The servo hangs in the truck by this cover, which also houses its gears. Datum: x from mid-length, z up from the joint below, 22.7 x 11.9.

On x = 5.4:
- locating ring, 10.28 across, 1 high
- 10.0 wheel, z 1.3 to 2.2
- 9.5 gear, z 4.0 to 6.2; its lug, 8 degrees between the centres of its 0.75 round corners, reaches z 7.2 and radius 4.76, and must stop at 95 degrees either side of +x
- ball bearing 8 x 2, z 7.4 to 9.4, slipped in
- 4.9 spline, passing out

On x = -0.6:
- 9.7 wheel up to z 3.7
- 3.76 pinion up to z 6.5
- 1.2 pin up to z 9.5

On x = -6.15:
- the motor's 2.35 pinion, up to z 1.8

Round the motor's end, from x = -10.1 to -4.6, a lip on the middle case below enters this cover's mouth, 0.5 high and 0.1 clear of its walls.

Four M1.2 screws rise at ±10.2, ±4.8, up to z 3.6. The truck's plate lies at z 0.2: cut-out 23.4 x 12.6, 2 mm screws 28 apart. A knock of 0.44 N m puts 130 N on the bearing. Servo mass 20 g at most; 100,000 a year.

Gears stand at two heights here, so the roof stays low, at z 5.5, and only a turret, 11.2 across, and a boss, 4.8 across, rise over the upper pair. That saves mass. Aluminium A380, die-cast, suits the volume and the 20 g.

- The bores are milled from below in one set-up, so bearing and ring share an axis: 10.3 for the ring, 8.01 for the bearing, 1.22 for the pin.
- The turret's wall ends at about 0.65, too thin to fill well, so it is cast thick and milled out.
- The pinion's pocket is 4.0, which clears the tips by 0.12 and leaves 0.36 of wall.
- An arc slot, 99 degrees each way to its corner centres, stops the lug at 95. It bears on only about 0.55 mm², so a full knock there may dent it.
- Ears 2.4 thick span 31.8, with 2.7 holes at the 28 pitch.
- The M1.2 threads are 4 deep, 0.4 beyond the longest screw's reach.

CAD program (CadQuery, mm):

```python
"""Top cover. Here z counts from the servo's underside: the brief's z 0, the joint below, is z_high_seam, 18.5."""

from math import cos, radians, sin, sqrt, tan
import cadquery as cq

case_l, case_w = 23, 12.2  # at the lower seam; the walls lean in above and below it
draft_angle = 1
wall = 1.1
z_low_seam, z_high_seam, z_top = 9.6, 18.5, 24
corner_r, edge_r, seam_chamfer = 0.3, 0.2, 0.12
post_reach = 13.25  # x + y of the slanted faces of the screw posts
core_r, floor_r = 0.8, 0.5  # inside corners, upright and at the floors
x_output = 5.4
pin_centres = 6
x_pin = x_output - pin_centres
travel = 90  # each way, for pulses of 500 to 2500 microseconds
overtravel = 5  # on to the hard stops
ear_span, ear_w, ear_t, z_ear = 31.8, 11.5, 2.4, 18.7
ear_pitch, ear_hole_d, ear_slot_w = 28, 2.7, 1.4
turret_d, z_turret = 11.2, 28.6
boss_d, z_boss = 4.8, 28.7
pip_d, pip_h = 2.3, 0.8
turret_blend, boss_blend, pip_blend = 0.25, 0.4, 0.2  # radii at their feet
shaft_hole_d = 5.4
z_ceiling = z_top - wall
gear_gap = 0.15  # between tooth tips and the milled chambers
machining_stock, lead_in = 0.4, 0.3
pin_pad_h = 0.2
screw_x, screw_y = 10.2, 4.8
case_screw_d = 1.2
case_screw_pitch = 0.25
case_tap_depth = 4
case_drill_depth = 4.6
stage_3, stage_4 = (0.25, 38, -0.55), (0.35, 26, -0.41)  # module, wheel, wheel_shift
slip = 0.02
pin_d, pin_l, pin_hole_depth = 1.2, 12, 2.5
z_pin = z_high_seam - pin_hole_depth
end_play, wheel_gap = 0.1, 0.3  # of each stack of gears; between wheels that overlap
gear_a_z, gear_a_length, gear_a_wheel_w = z_high_seam + pin_pad_h, 2.3, 0.8
gear_b_z, gear_b_length = gear_a_z + gear_a_wheel_w + wheel_gap, 2.6
gear_c_z, gear_c_length = gear_a_z + gear_a_length, 4
z_output = gear_b_z + gear_b_length + end_play
output_w = 2.2
stop_inner, stop_outer, stop_half_angle, stop_h = 3, 4.15, 4, 1  # the stop lug, to the centres of its corners
stop_corner_d = 1.5  # the lug's corners match those that the cutter leaves in its slot
bearing_d = 8
bearing_w = 2
z_bearing = 25.9
bearing_seat_d = bearing_d + 0.01  # H7: the top cover slips over the outer ring
bearing_outer_land = 7
bearing_relief = 0.1
z_spline = z_bearing + bearing_w + bearing_relief
pin_seat_d = pin_d + slip
slope = tan(radians(draft_angle))
screw_spots = [(sx * screw_x, sy * screw_y) for sx in (-1, 1) for sy in (-1, 1)]


def lean(z):
    """How far the case's walls have come in at height z."""
    return abs(z - z_low_seam) * slope


def drafted_round(x, d, z0, z1, angle=draft_angle):
    """A round post or core of diameter d at z0, its side leaning in by the angle up to z1."""
    top_r = d / 2 - (z1 - z0) * tan(radians(angle))
    return cq.Workplane(obj=cq.Solid.makeCone(d / 2, top_r, z1 - z0, cq.Vector(x, 0, z0)))


def mouth(x, d, z, size):
    """The lead-in of a bore d that starts at z and runs up."""
    return cq.Workplane(obj=cq.Solid.makeCone(d / 2 + size, d / 2, size, cq.Vector(x, 0, z)))


def blend(x, z, r, radius):
    """The round that blends a post of radius r into the face at z, on which it stands."""
    mid = radius * (1 - sqrt(0.5))
    return (
        cq.Workplane("XZ", origin=(x, 0, z))
        .moveTo(r, radius)
        .lineTo(0, radius)
        .lineTo(0, -edge_r)
        .lineTo(r + radius, -edge_r)
        .lineTo(r + radius, 0)
        .threePointArc((r + mid, mid), (r, radius))
        .close()
        .revolve(360, (0, 0), (0, 1))
    )


def gear_room_sketch():
    """The mouth of the top cover, its corners cut off for the screw posts; the middle case's lip enters it."""
    side = wall + lean(z_high_seam)
    x, y = case_l / 2 - side, case_w / 2 - side
    half = [(x, post_reach - x), (post_reach - y, y), (y - post_reach, y), (-x, post_reach - x)]
    points = half + [(u, -v) for u, v in reversed(half)]
    return cq.Sketch().polygon(points + points[:1]).vertices().fillet(core_r)


def wheel_tip_d(module, teeth, shift):
    return module * (teeth + 2 + 2 * shift)


def stop_slot(half_angle, z0, z1):
    """A sector with round corners: the slot in the turret that the output gear's stop lug sweeps."""
    c, s = cos(radians(half_angle)), sin(radians(half_angle))
    return (
        cq.Workplane("XY", origin=(x_output, 0, z0))
        .moveTo(stop_inner * c, -stop_inner * s)
        .lineTo(stop_outer * c, -stop_outer * s)
        .threePointArc((stop_outer, 0), (stop_outer * c, stop_outer * s))
        .lineTo(stop_inner * c, stop_inner * s)
        .threePointArc((stop_inner, 0), (stop_inner * c, -stop_inner * s))
        .close()
        .offset2D(stop_corner_d / 2, "arc")
        .extrude(z1 - z0)
    )


z_output_chamber = z_output + output_w + 2 * end_play
z_stop_slot, stop_slot_angle = z_output_chamber + stop_h, travel + overtravel + stop_half_angle
z_pinion_pocket = gear_c_z + gear_c_length + end_play
z_wheel_chamber = z_ceiling - 0.1
output_chamber_d = wheel_tip_d(*stage_4) + 2 * gear_gap
wheel_chamber_d = wheel_tip_d(*stage_3) + 2 * gear_gap
register_d = 10.3  # the second wheel's chamber, bored with the bearing's seat; the middle case's ring enters it
pinion_pocket_d = 4  # as wide as the small boss allows; the last pinion is sized to clear it
z_pin_seat = z_pin + pin_l + 0.3


def turret_cores():
    """The turret's inside as cast."""
    return (
        drafted_round(x_output, turret_d - 2 * wall, z_ceiling - 2 * floor_r, z_output_chamber - machining_stock, 3)
        .union(drafted_round(x_output, bearing_d - machining_stock, z_ceiling + 1, z_bearing + bearing_w - machining_stock, 3))
        .union(drafted_round(x_output, shaft_hole_d + 0.1, z_bearing + 1, z_turret, 2))
    )


machined = True

# Edges on a seam are chamfered, the others rounded.
cover = (
    cq.Workplane("XY", origin=(0, 0, z_high_seam))
    .rect(case_l - 2 * lean(z_high_seam), case_w - 2 * lean(z_high_seam))
    .extrude(z_top - z_high_seam, taper=draft_angle)
    .edges("not(<Z or >Z)")
    .fillet(corner_r)
    .faces("<Z")
    .edges()
    .chamfer(seam_chamfer)
    .faces(">Z")
    .edges()
    .fillet(edge_r)
)

ears = (
    cq.Workplane("XY", origin=(0, 0, z_ear))
    .rect(ear_span, ear_w)
    .extrude(ear_t, taper=draft_angle)
    .edges("not(<Z or >Z)")
    .fillet(corner_r)
    .faces(">Z")
    .edges()
    .fillet(edge_r)
)
for side in (-1, 1):
    keyhole_slot = (
        cq.Workplane("XY", origin=(side * (ear_pitch / 2 + ear_span) / 2, 0, z_ear))
        .rect(ear_span - ear_pitch / 2, ear_slot_w)
        .extrude(ear_t, taper=-2 * draft_angle)
    )
    ears = ears.cut(drafted_round(side * ear_pitch / 2, ear_hole_d, z_ear, z_ear + ear_t, -2 * draft_angle)).cut(keyhole_slot)
cover = cover.union(ears)

for x, d, z0, z_foot, z1, angle, radius in (
    (x_output, turret_d, z_ceiling, z_top, z_turret, draft_angle, turret_blend),
    (x_pin, boss_d, z_ceiling, z_top, z_boss, draft_angle, boss_blend),
    (x_pin, pip_d, z_boss, z_boss, z_boss + pip_h, 3, pip_blend),
):
    tower = drafted_round(x, d, z0, z1, angle).faces(">Z").edges().fillet(edge_r)
    foot_r = d / 2 - (z_foot + radius - z0) * tan(radians(angle)) - 0.01
    cover = cover.union(tower).union(blend(x, z_foot, foot_r, radius))

# A cored room: drafted, with a radius where its walls meet its floor
gear_room = (
    cq.Workplane("XY", origin=(0, 0, z_high_seam))
    .placeSketch(gear_room_sketch())
    .extrude(z_ceiling - z_high_seam, taper=2 * draft_angle)
    .faces(">Z")
    .edges()
    .fillet(floor_r)
)
cover = cover.cut(gear_room).cut(turret_cores())

if machined:
    for x, d, z in (
        (x_output, register_d, z_wheel_chamber),
        (x_pin, wheel_chamber_d, z_wheel_chamber),
        (x_output, output_chamber_d, z_output_chamber),
        (x_output, bearing_seat_d, z_bearing + bearing_w),
        (x_output, bearing_outer_land, z_spline),
        (x_pin, pinion_pocket_d, z_pinion_pocket),
        (x_pin, pin_seat_d, z_pin_seat),
    ):
        cover = cover.cut(cq.Workplane("XY", origin=(x, 0, z_high_seam)).circle(d / 2).extrude(z - z_high_seam))
    for x, d, z in ((x_output, bearing_seat_d, z_output_chamber), (x_pin, pin_seat_d, z_pinion_pocket)):
        cover = cover.cut(mouth(x, d, z, lead_in))
    cover = cover.cut(stop_slot(stop_slot_angle, z_top, z_stop_slot))
    for d, depth in ((case_screw_d, case_tap_depth), (case_screw_d - case_screw_pitch, case_drill_depth)):
        cover = cover.cut(
            cq.Workplane("XY", origin=(0, 0, z_high_seam)).pushPoints(screw_spots).circle(d / 2).extrude(depth)
        )

result = cover
```
